This earthed wall parts cells from electronics in a 48 V rack battery, ties the tray's sides, and carries the control board and three insulating posts. In mm from the case's middle, front and underside (x right, y back, z up), the tray's M4 screw holes lie at y 94.5: in the walls (inner faces x ±217.5) at z 25 and 70, in the floor (top z 1.5) at x 0 and ±170; 30 mm M8 posts at x -180.25, -119.25 and 180.25, y 83, carry the cells' conductors at z 121; the board covers x -96 to 152, z 10 to 154, back at y 98, on M3 points (x/z) -91/18, -91/118, -66/118, -1/18, -1/113, 20/124, 107/149, 147/18, 147/116, 147/149; a lead trunk passes at x -51.5, z 147. The cell stack starts at y 111.6, the lid at z 161.8; road shocks reach 25.5 g; 4,000 a year.

One folded sheet can be wall, tie and bracket at once, so I cut it from 2 mm DC01 by laser and fold everything forward. The rear face then stays flat, 3.6 mm from the cell stack.

The shelves lie at 121 - 30 = 91 mm, so that the conductors run level from cells to posts. They are folded out of the wall's own upper corners, which leaves the conductors' way open above them. Between them the wall rises to 154 mm and backs the whole board. The cost is that leaked vent gas can pass above shelves and wall.

A notch 24 mm wide, down to 138 mm, lets the lead trunk through. Over its side flanges the part measures 434.2 mm; 0.4 mm a side takes up the tray's coating and the scatter of the bends. 

Holes of 5.4 mm take clinch nuts, since the screws come from outside the tray. Zinc plating conducts, so the screws earth the wall, provided that their seats in the tray are kept free of powder.

The part in build123d (millimetres):

```python
"""Bulkhead. Parts the cells from the electronics; its web carries the BMS, its two shelves the post insulators.

y = 0 is its rear face, which stands at y 108 in the case; x and z are the case's own."""

from build123d import *

WIDTH = 438
HEIGHT = 163
TRAY_T = 1.5
BEND_R = 1.5
CORNER_RELIEF = 4.5
RELIEF_W = 2
INNER_W = WIDTH - 2 * TRAY_T
WALL_PLAY = 0.4  # between the tray's walls and the flanges of lid, panel and bulkhead, for the powder and the scatter of their bends
NESTED_W = INNER_W - 2 * WALL_PLAY
CLINCH = {4: (5.4, 7.9, 2), 5: (6.4, 8.7, 2), 6: (8.7, 11, 4)}  # shank, body, height
STANDOFF_D = {3: 4.2, 4: 7.1}  # clinch standoffs
CROSS_SCREW_XS = (-170, 0, 170)  # in the floor
CELL_T = 50
CELL_H = 115.5
POLE_H = 3
ROW_CELLS = 8
FLOOR_LINER_T = 1
PAD_GAP = 1.5
CELL_PITCH = CELL_T + PAD_GAP
CELL_XS = [CELL_PITCH * (k - (ROW_CELLS - 1) / 2) for k in range(ROW_CELLS)]
GAP_XS = [x + CELL_PITCH / 2 for x in CELL_XS[:-1]]
CELL_Z = TRAY_T + FLOOR_LINER_T
SHOULDER_Z = CELL_Z + CELL_H
POLE_Z = SHOULDER_Z + POLE_H
TRUNK_X = GAP_XS[2]  # the lead trunk passes through the wall here
BULKHEAD_Y, BULKHEAD_T, BULKHEAD_TOP, BULKHEAD_FLANGE = 108, 2, 154, 22  # y of its rear face
BULKHEAD_SCREW_Y, BULKHEAD_SCREW_ZS = 94.5, (25, 70)
PASS_W = 24
PASS_Z = 138
PASS_R = 2
SHELF_XS, SHELF_REACH = ((-212, -100), (155, 212)), 39
POST_H = 30
SHELF_HOLE = 8.4
SHELF_Z = POLE_Z - POST_H
BAR_Y = 83  # the line of the posts
FUSE_SPAN = 61
POST_XS = (CELL_XS[0], CELL_XS[0] + FUSE_SPAN, CELL_XS[-1])
BMS_SCREWS = [(-91, 18), (-91, 118), (-66, 118), (-1, 18), (-1, 113), (20, 124), (107, 149), (147, 18), (147, 116), (147, 149)]
SIDES = (-1, 1)


def to_side(way, x, y, z):
    return Location((x, y, z), (0, 90 * way, 0))


def to_floor(x, y, z):
    return Location((x, y, z), (180, 0, 0))


WALL_SCREWS = [to_side(s, s * WIDTH / 2, BULKHEAD_SCREW_Y, z) for s in SIDES for z in BULKHEAD_SCREW_ZS]
FOOT_SCREWS = [to_floor(x, BULKHEAD_SCREW_Y, 0) for x in CROSS_SCREW_XS]


def behind(screws, grip):
    """The places of the clinch nuts that these screws reach through so much sheet."""
    return [place * to_floor(0, 0, -grip) for place in screws]


BULKHEAD_NUTS = behind(WALL_SCREWS, TRAY_T + WALL_PLAY + BULKHEAD_T) + behind(FOOT_SCREWS, TRAY_T + BULKHEAD_T)


def bent_section(plane, points, thickness, radius):
    """The section of a sheet whose middle line runs through the points."""
    line = [Vector(point) for point in points]
    ways = [(b - a).normalized() for a, b in zip(line, line[1:])]
    left, right = [], []
    for point, before, after in zip(line, ways[:1] + ways, ways + ways[-1:]):
        mitre = Vector(0, 0, thickness / 2).cross(before + after) / (1 + before.dot(after))
        left.append((point + mitre, before.cross(after).Z))
        right.insert(0, (point - mitre, after.cross(before).Z))
    with BuildSketch(plane) as section:
        Polygon(*[corner for corner, _ in reversed(left + right)], align=None)
        for corner, inward in left[1:-1] + right[1:-1]:
            fillet(section.vertices().sort_by_distance(corner)[0], radius if inward > 0 else radius + thickness)
    return section.sketch


half, edge = BULKHEAD_T / 2, NESTED_W / 2
web, side_top = edge - CORNER_RELIEF, SHELF_Z - CORNER_RELIEF
left, right = SHELF_XS[0][1] + RELIEF_W, SHELF_XS[1][0] - RELIEF_W
low = TRAY_T + CORNER_RELIEF
with BuildPart() as bulkhead:
    line = [(half - edge, -BULKHEAD_FLANGE), (half - edge, -half), (edge - half, -half), (edge - half, -BULKHEAD_FLANGE)]
    extrude(bent_section(Plane.XY.offset(low), line, BULKHEAD_T, BEND_R), side_top - low, dir=(0, 0, 1))
    line = [(-BULKHEAD_FLANGE, TRAY_T + half), (-half, TRAY_T + half), (-half, low)]
    extrude(bent_section(Plane.YZ, line, BULKHEAD_T, BEND_R), web, both=True)
    line = [(-SHELF_REACH, SHELF_Z - half), (-half, SHELF_Z - half), (-half, side_top)]
    for start, end in SHELF_XS:
        extrude(bent_section(Plane.YZ.offset(start), line, BULKHEAD_T, BEND_R), end - start, dir=(1, 0, 0))
    with BuildSketch(Plane.XZ) as crest:
        with Locations((left, side_top)):
            Rectangle(right - left, BULKHEAD_TOP - side_top, align=Align.MIN)
        with Locations((TRUNK_X, PASS_Z)):
            Rectangle(PASS_W, PASS_W, align=(Align.CENTER, Align.MIN), mode=Mode.SUBTRACT)
        fillet(crest.vertices().filter_by_position(Axis.Y, SHELF_Z, HEIGHT), PASS_R)
    extrude(amount=BULKHEAD_T)
    with BuildSketch(Plane.XZ):
        with Locations(*BMS_SCREWS):
            Circle(STANDOFF_D[3] / 2)
    extrude(amount=BULKHEAD_T, mode=Mode.SUBTRACT)
    with Locations((0, -BULKHEAD_Y, 0)):
        with Locations(*BULKHEAD_NUTS):
            Hole(CLINCH[4][0] / 2, BULKHEAD_T)
        with Locations(*[(x, BAR_Y, SHELF_Z) for x in POST_XS]):
            Hole(SHELF_HOLE / 2, BULKHEAD_T)

result = bulkhead.part
```
